Blocks close both ends of a UV-C lamp's tube, 70 mm outside, 67.6 bore; 3,200 a year. Datum: tube axis on the mounting plate; x points to the window.

The lower plate has M4 threads at (21, ±10), for screws driven from inside the tube, and 3 mm pins at 35.5 mm radius, 160 degrees each way from x, which must stop and clock the block. The upper plate only steadies its block, by an M5 screw at (0, 23) in the block's own view, with 1.5 mm of end play.

The lampholder snaps into a 2.5 mm deck, 27 mm from the plate. Its stem is 18 mm thick at x = 4, with a flat 8 mm from its centre. The mirror's 10 × 0.5 mm tab sits at x = -20.45. Mains leads pass behind it. The tube has a notch 11.4 mm wide at -x.

At 3,200 a year this earns a mould, and one shape should serve both ends, so it has both the screw bosses and the M5 eye. PBT with 30 per cent glass, grade V0, suits a part that holds a mains lampholder and the module's screws.

It is a cup with 2.5 mm walls and deck. A 3 mm flange seats the tube, and a 67.2 mm spigot leaves at least 0.2 mm all round for glue. An 11 mm key enters the tube's notch. Everything draws one way, with 0.6 degree draft on the walls.

The M4 bosses carry the clamp straight to the plate. At 0.5 N m a screw pulls about 625 N; under a 9 mm washer that is 13 MPa, low enough for the plastic.

Two 120 degree notches in the flange meet the pins, so pushing the module in also turns it true. The M5 eye is 5.3 mm with a lead-in, free to slide endways.

CAD program (build123d, mm):

```python
"""End block."""

import math
from build123d import *

CLEAR = {3: 3.4, 4: 4.5, 5: 5.5, 6: 6.6, 8: 9}
TUBE_D, TUBE_WALL = 70, 1.2
BLOCK_H, BLOCK_WALL, BLOCK_FLANGE, BLOCK_LEAD_IN, BLOCK_PLAY, DRAFT = 27, 2.5, 3, 1, 0.4, 0.6  # end block inside the tube
BOSS_X, BOSS_Y, BOSS_D = 21, 10, 10  # two M4 go down through the lower block into the base, driven through the window
EYE_Y, EYE_D, EYE_HOLE = 23, 10, 5.3  # takes the locating screw's shank
STOP_D = 3
STOP_ANGLE = 160
STOP_NOTCH = 1.3
KEY_W, KEY_H = 11, 5.5
LINK_X, LINK_Y, LINK_HOLE = -25.5, 8, 6
LAMP_X = 4
HOLDER_STEM = 18
HOLDER_FLAT = 8
MIRROR_T = 0.5
MIRROR_X = -20.2
MIRROR_TAB_W = 10
ON_FLOOR = (Align.CENTER, Align.CENTER, Align.MIN)
CUT = Mode.SUBTRACT
SIDES = (1, -1)


def polar(radius, angle):
    return radius * math.cos(math.radians(angle)), radius * math.sin(math.radians(angle))


def holder_section(play):
    """The holder's stem, with the flat that clocks it."""
    with BuildSketch() as section:
        Circle(HOLDER_STEM / 2 + play)
        with Locations((-HOLDER_FLAT - play, 0)):
            Rectangle(HOLDER_STEM, HOLDER_STEM, align=(Align.MAX, Align.CENTER), mode=CUT)
    return section.sketch


SPIGOT_R = TUBE_D / 2 - TUBE_WALL - BLOCK_PLAY / 2
DECK_Z = BLOCK_H - BLOCK_WALL

lean, cup, rim = BLOCK_H * math.tan(math.radians(DRAFT)), SPIGOT_R - BLOCK_WALL, TUBE_D / 2
bosses, eye = [(BOSS_X, s * BOSS_Y) for s in SIDES], (0, EYE_Y)
with BuildPart() as block:
    with BuildSketch(Plane.XZ) as half:
        Polygon((cup, 0), (rim - BLOCK_LEAD_IN, 0), (rim, BLOCK_LEAD_IN), (rim - 0.05, BLOCK_FLANGE), (SPIGOT_R, BLOCK_FLANGE), (SPIGOT_R - lean, BLOCK_H),
                (0, BLOCK_H), (0, DECK_Z), (cup - lean, DECK_Z), align=None)
        fillet(half.vertices().sort_by_distance((SPIGOT_R, BLOCK_H))[0], 2.5)
        fillet(half.vertices().sort_by_distance((cup - lean, DECK_Z))[0], 1)
    revolve()
    with Locations(*bosses):
        Cone(BOSS_D / 2 - lean, BOSS_D / 2, DECK_Z, align=ON_FLOOR)
    with Locations(eye):
        Cone(EYE_D / 2 - lean, EYE_D / 2, DECK_Z, align=ON_FLOOR)
    for x, y in [*bosses, eye]:
        with BuildSketch(Plane((x, y, 0), x_dir=(-y, x, 0), z_dir=(x, y, 0))):
            Polygon((-0.6, 4), (0.6, 4), (0.6 + lean, DECK_Z), (-0.6 - lean, DECK_Z), align=None)
        extrude(amount=cup - math.hypot(x, y) + 0.5)
    with BuildSketch(Plane.XY.offset(BLOCK_FLANGE)), Locations((-SPIGOT_R, 0)):
        Rectangle(1.8, KEY_W)
    extrude(amount=KEY_H, taper=1)
    with BuildSketch(), Locations(*[Rot(0, 0, s * STOP_ANGLE) * Pos(rim - STOP_NOTCH, 0) for s in SIDES]):
        Polygon((0, 0), polar(2 * STOP_D, -60), polar(2 * STOP_D, 60), align=None)
    extrude(amount=BLOCK_FLANGE, mode=CUT)
    with Locations(*bosses):
        Cone(CLEAR[4] / 2 + lean, CLEAR[4] / 2, DECK_Z, align=ON_FLOOR, mode=CUT)
    with Locations(eye):
        Cone(EYE_HOLE / 2 + lean / 2, EYE_HOLE / 2 - lean / 2, DECK_Z, align=ON_FLOOR, mode=CUT)
        Cone(EYE_HOLE / 2 + BLOCK_LEAD_IN, EYE_HOLE / 2, BLOCK_LEAD_IN, align=ON_FLOOR, mode=CUT)
    with BuildSketch(Plane.XY.offset(DECK_Z)):
        with Locations((LAMP_X, 0)):
            add(holder_section(0.1))
        with Locations(*[(LINK_X, s * LINK_Y) for s in SIDES]):
            Circle(LINK_HOLE / 2)
        with Locations(*bosses):
            Circle(CLEAR[4] / 2)
        with Locations((MIRROR_X - MIRROR_T / 2, 0)):
            Rectangle(1.1, MIRROR_TAB_W + 0.6)
    extrude(amount=BLOCK_WALL, mode=CUT)

result = block.part
```
